Two robot joint axes cross at right angles in this housing; take the crossing as origin. A drive unit lies along z. Its 190 mm flange and 167 mm pilot bear on a face at z = −72.5, with eighteen M6 screws on a 180 mm circle, and the open front ends at z = −102.5. Toward +x a socket, face at x = 122, takes a 172 mm spigot 18 mm deep; twelve M6 screws and six 8 mm dowels enter it radially, 11 mm behind the face. A silicone band 20 mm wide covers them, in a seat 1.5 mm deep, flush with the neck's 196 mm diameter.

A cover with four M4 screws closes the rear on a plane through z = 91, sloping 8°. A circuit board sheds 25 W through a plate at z = 77.6, held by two M4 screws at x = ±10, y = −68. Cables pass from drive to socket. Bending peaks at 1,150 N m. 400 a year.

This is a hollow shell with three accurate ends. I cast it in A356 round a sand core and mill it only from those ends; a block of the same envelope would weigh 28 kg and go mostly to swarf.

The body has a radius of 101 mm, with a 28 mm bulge opposite the socket. The general wall is 5 mm. In the neck, a ring of 98 mm outer and 92.5 mm inner radius sees 1,150,000 / 152,500 = 7.5 MPa, so casting, not stress, sets the wall. Metal is added where it works: a 16 mm deep ring for the M6 threads and a 10.5 mm wall round the socket.

The neck opens straight into the body for the cables. Four screw bosses grow out of the wall for the cover. A ledge inside takes the heat plate, so the whole casting spreads the board's heat.

CAD program (CadQuery, mm):

```python
"""Shoulder housing."""

import math
import cadquery as cq

SHOULDER_OFFSET = 225
SEAM_GAP, SLIDE_RING_T, BAND_T, BEARING_B, STANDOFF, BOARD_T = 0.5, 2, 1.5, 7, 8, 1.6
SPRING_ROOM, SPRING_LIP = 1.5, 1.5  # behind the rear bearing

# the neck's socket: its radial screws and dowels stand at SOCKET_AT from the face, under a band
SOCKET_OD, SOCKET_BORE, SOCKET_DEPTH, SOCKET_AT, SOCKET_BAND = 196, 172, 18, 11, 20
SOCKET_M, SOCKET_COUNT, PIN_D, PINS = 6, 12, 8, 6
HEAT_PLATE_T = 5
HEAT_GAP = 1.5

# the large joint; its z runs from the gear's seat toward the cap
PILOT, LIP, RING, SKIRT = 167, 6, 16, 190.5
GEAR_FLANGE, GEAR_PCD, GEAR_COUNT, GEAR_M = 16, 180, 18, 6
GEAR_DEPTH, GEAR_STUB, GEAR_IN_M = 54, 8, 4
MOTOR_STACK, MOTOR_ENDS = 35, 6.5
BRAKE_H = 26
BARREL = GEAR_DEPTH + GEAR_STUB + 4 + MOTOR_STACK + 2
BACK = max(BARREL + GEAR_IN_M, BARREL + MOTOR_ENDS - 2) + 1.5 + BEARING_B + SPRING_ROOM + SPRING_LIP
DRIVER = BACK + BRAKE_H + STANDOFF + BOARD_T + STANDOFF

SEAM_SLANT = 8
LEDGE_W, LEDGE_Y, LEDGE_T, LEDGE_PAD = 44, 62, 8, (32, 11, 3)  # it takes the heat plate
CAP_R, CAP_BULGE, CAP_H, CAP_M, CAP_BOSS = 101, 28, 47, 4, 14

# reach: to the neck's face; front, step, top: z of the front face, the body's end and the cap's face
REACH, STEP, TOP, WALL = 122, -74, 138, 5
FRONT = REACH + SEAM_GAP - SHOULDER_OFFSET
NOSE = CAP_R - 1
SEAM = TOP - CAP_H
SEAT = FRONT + SLIDE_RING_T + GEAR_M + GEAR_FLANGE
FLOOR = SEAT + LIP + RING
LEDGE = SEAT + DRIVER - HEAT_GAP - HEAT_PLATE_T

PITCH = {4: 0.7, 6: 1}
CLEAR = {6: 6.6}
SUNK = 0.3  # a countersunk head lies this far under the face
SLOPE = math.tan(math.radians(SEAM_SLANT))


def polar(r, angle):
    return r * math.cos(math.radians(angle)), r * math.sin(math.radians(angle))


def spin(points):
    """Revolves a half section of (radius, z) about z."""
    return cq.Workplane("XZ").polyline(points).close().revolve(360, (0, 0, 0), (0, 1, 0))


def spin_neck(points):
    """Revolves a half section of (x, radius) about x."""
    return cq.Workplane("XZ").polyline(points).close().revolve(360, (0, 0, 0), (1, 0, 0))


def drill(body, places, section):
    """Cuts a hole's half section at each point, along its way."""
    tool = spin(section).val()
    tools = [tool.moved(cq.Plane(origin=at, normal=way).location) for at, way in places]
    return body.cut(cq.Compound.makeCompound(tools))


def through(d, wall):
    """A hole through a wall."""
    return [(0, -1), (d / 2, -1), (d / 2, wall + 1), (0, wall + 1)]


def radial(r, count, x, start=0):
    """Points on the neck's barrel, each with the way to the axis."""
    places = []
    for k in range(count):
        z, y = polar(1, start + 360 * k / count)
        places.append(((x, r * y, r * z), (0, -y, -z)))
    return places


def cap_screws():
    """Where the cap's four screws meet the seam, each with the way out to the wall."""
    spots = []
    for a in (45, 135, -135, -45):
        x, y = polar(CAP_R - CAP_BOSS / 2 - 2, a)
        x -= CAP_BULGE * (abs(a) > 90)
        spots.append(((x, y, SEAM + x * SLOPE), (*polar(1, a), 0)))
    return spots


def lug(at, out, z0, z1):
    """A screw boss that grows out of the wall."""
    half = CAP_BOSS / 2
    return (
        cq.Workplane(cq.Plane(origin=(at[0], at[1], z0), xDir=out, normal=(0, 0, 1)))
        .moveTo(0, -half)
        .lineTo(3 * half, -half)
        .lineTo(3 * half, half)
        .lineTo(0, half)
        .threePointArc((-half, 0), (0, -half))
        .close()
        .extrude(z1 - z0)
    )


def housing_skin():
    """The outside."""
    foot = CAP_R - CAP_BULGE - 6
    end = (
        cq.Workplane("YZ")
        .polyline([(0, STEP - 6), (foot, STEP - 6), (CAP_R, STEP), (CAP_R, TOP), (0, TOP)])
        .close()
        .revolve(180, (0, 0, 0), (0, 1, 0))
    )
    skin = (
        cq.Workplane("YZ", origin=(-CAP_BULGE, 0, 0))
        .polyline([(-foot, STEP - 6), (foot, STEP - 6), (CAP_R, STEP), (CAP_R, TOP), (-CAP_R, TOP), (-CAP_R, STEP)])
        .close()
        .extrude(CAP_BULGE)
        .union(end.translate((-CAP_BULGE, 0, 0)))
        .union(end.rotate((0, 0, 0), (0, 0, 1), 180))
    )
    nose = cq.Workplane("XY", origin=(0, 0, FRONT)).circle(NOSE).extrude(STEP + 10 - FRONT)
    neck = cq.Workplane("YZ").circle(SOCKET_OD / 2).extrude(REACH)
    seam_plane = cq.Plane(origin=(0, 0, SEAM), xDir=(1, 0, SLOPE), normal=(-SLOPE, 0, 1))
    above = cq.Workplane(seam_plane).rect(400, 400).extrude(100)
    return skin.union(nose).union(neck).cut(above)


def housing_room(past=10):
    """The inside as the core leaves it; it runs `past` the ends."""
    lip = REACH - SOCKET_DEPTH
    wide, narrow = SOCKET_OD / 2 - WALL - 0.5, SOCKET_BORE / 2 - 6
    room = (
        cq.Workplane("XZ")
        .moveTo(0, 0)
        .lineTo(0, -wide)
        .lineTo(lip - 11, -wide)
        .tangentArcPoint((lip - 7, -wide + 4), relative=False)
        .lineTo(lip - 7, -narrow - 3)
        .tangentArcPoint((lip - 4, -narrow), relative=False)
        .lineTo(lip + 6, -narrow)
        .lineTo(lip + 6, 0)
        .close()
        .revolve(360, (0, 0, 0), (1, 0, 0))
        .cut(cq.Workplane("XY", origin=(0, 0, FLOOR + 3)).rect(300, 300).extrude(-100))
    )
    r = CAP_R - WALL
    cavity = (
        cq.Workplane("XY", origin=(-CAP_BULGE / 2, 0, FLOOR))
        .slot2D(2 * r + CAP_BULGE, 2 * r)
        .extrude(TOP - FLOOR + past)
        .faces("<Z")
        .edges()
        .fillet(2)
    )
    room = room.union(cavity)
    for at, out in cap_screws():
        room = room.cut(lug(at, out, at[2] - 4.5 * CAP_M, at[2] + 3))

    w, l, rise = LEDGE_PAD
    depth = CAP_R + 4 - LEDGE_Y
    shelf = (
        cq.Workplane("XY", origin=(0, -LEDGE_Y - depth / 2, LEDGE - rise - LEDGE_T))
        .rect(LEDGE_W, depth)
        .extrude(LEDGE_T)
        .edges("|Z")
        .fillet(4)
    )
    pad = (
        cq.Workplane("XY", origin=(0, -LEDGE_Y - l / 2, LEDGE - rise))
        .rect(w, l)
        .extrude(rise)
        .edges("|Z")
        .fillet(3)
    )
    room = room.cut(shelf).cut(pad)

    mouth, ledge, throat = SKIRT / 2, SEAT + LIP, PILOT / 2
    return room.union(
        spin([
            (0, FRONT - past), (mouth, FRONT - past), (mouth, ledge), (throat + 0.5, ledge),
            (throat, ledge + 0.5), (throat, FLOOR + 1), (0, FLOOR + 1),
        ])
    )


body = housing_skin().cut(housing_room())

# The bore with its lead-in, and the band's seat.
bore, seat = SOCKET_BORE / 2, SOCKET_OD / 2 - BAND_T
body = body.cut(
    spin_neck([
        (REACH + 1, 0), (REACH + 1, bore + 1.5), (REACH - 0.5, bore),
        (REACH - SOCKET_DEPTH, bore), (REACH - SOCKET_DEPTH, 0),
    ])
).cut(
    spin_neck([
        (REACH + 1, seat), (REACH + 1, seat + 4),
        (REACH - SOCKET_BAND, seat + 4), (REACH - SOCKET_BAND, seat),
    ])
)

gear_screws = [
    ((*polar(GEAR_PCD / 2, (180 + 360 * k) / GEAR_COUNT), SEAT + LIP), (0, 0, 1))
    for k in range(GEAR_COUNT)
]
body = drill(body, gear_screws, through(GEAR_M, RING))

# What is drilled in the jig: the radial screws and dowels, the cap's screws and the heat plate's.
d, wall = CLEAR[SOCKET_M], seat - bore
sink = round(2.24 * SOCKET_M + 2 * SUNK, 1)
body = drill(
    body,
    radial(seat, SOCKET_COUNT, REACH - SOCKET_AT, 180 / SOCKET_COUNT),
    [(0, -1.5), (sink / 2 + 1.5, -1.5), (d / 2, (sink - d) / 2), (d / 2, wall + 1), (0, wall + 1)],
)
body = drill(body, radial(seat, PINS, REACH - SOCKET_AT), through(PIN_D, wall))

# Blind threads, drilled three pitches deeper.
thread, core = 2.75 * CAP_M, CAP_M - PITCH[CAP_M]
depth = thread + 3 * PITCH[CAP_M]
body = drill(
    body,
    [(at, (0, 0, -1)) for at, _ in cap_screws()],
    [
        (0, -1), (CAP_M / 2, -1), (CAP_M / 2, thread), (core / 2, thread),
        (core / 2, depth), (0, depth + 0.3 * core),
    ],
)

LEDGE_SCREWS = [((i * 10, -LEDGE_Y - 6, LEDGE), (0, 0, -1)) for i in (-1, 1)]
body = drill(body, LEDGE_SCREWS, through(4, LEDGE_PAD[2] + LEDGE_T))

result = body
```
